- Anchors the hose pack of a rotating welding head to a post, so that a tug does not reach the torch.
- Post: 10 mm stainless bar, smooth, standing on the rotor. The bracket's height and angle on it are set at assembly.
- Hose pack: a fabric sleeve about 30 mm across, crossing the post at nearly a right angle, its centre 25 mm from the post's.
- It is lashed on with one nylon tie, 8 mm wide and 1.5 thick, which must hold sleeve and bracket together without cutting into either.
- Pull: 100 N along the sleeve, from either side.
- Spatter and dust. Quantity: 120 a year.

The sleeve crosses the post, so a tie round both must run diagonally. Across a bracket 34 mm wide, at 46.5°, it climbs 36 mm; with its own 8 mm width it needs 44 mm of height. A 6 mm lip above that keeps sleeve and tie from riding off, which makes the bracket 50 mm long.

The seat lies 10 mm from the post's centre, just where a 30 mm sleeve at 25 mm touches. The two rear corners have a 15 mm radius, so the tie bends gently round the back. The seat's two side edges are rounded to 2 mm, up to the lip: the tie turns over them and the sleeve rubs on them, and sharp edges would cut into both.

The pull twists the bracket with 100 N x 25 mm = 2.5 N m. Two M4 set screws, 28 mm apart, go in from the seat and grip the post; the sleeve then covers them. The post's hole is reamed to 10.2 mm, so the bracket slides and turns until they are tight. It is milled on end from 6061, lip down, since the seat's profile lies wholly within the lip's.

The part in CadQuery (millimetres):

```python
"""Hose bracket."""

import cadquery as cq

LEAD_IN = 0.4
POST_D = 10
HOSE_BRACKET = (-10, 18, 17, 15)  # inner and outer edge from the post's centre, half width, rear corners' radius
HOSE_SEAT, HOSE_LIP, HOSE_SCREWS = 10, 6, (8, 36)
HOSE_BRACKET_LENGTH = 50
HOSE_EDGE = 2  # radius of the seat's side edges, where the tie turns and the sleeve rubs

inner, outer, half, radius = HOSE_BRACKET
seat_top = HOSE_BRACKET_LENGTH - HOSE_LIP

seat = (
    cq.Workplane("XY", origin=(inner, 0, 0))
    .box(HOSE_SEAT - inner, 2 * half, seat_top, centered=(False, True, False))
    .edges("|Z and <X").fillet(radius)
    .edges("|Z and >X").fillet(HOSE_EDGE)
)
lip = (
    cq.Workplane("XY", origin=(inner, 0, seat_top))
    .box(outer - inner, 2 * half, HOSE_LIP, centered=(False, True, False))
    .edges("|Z and <X").fillet(radius)
    .edges("|Z and >X").fillet(1)
)
screws = (
    cq.Workplane("YZ", origin=(HOSE_SEAT, 0, 0))
    .pushPoints([(0, z) for z in HOSE_SCREWS])
    .circle(4 / 2)
    .extrude(-HOSE_SEAT)
)

bore = POST_D + 0.2
bracket = (
    seat.union(lip)
    .faces(">Z").workplane(origin=(0, 0, HOSE_BRACKET_LENGTH))
    .cskHole(bore, bore + 2 * LEAD_IN, 90)
    .cut(screws)
)

result = bracket
```
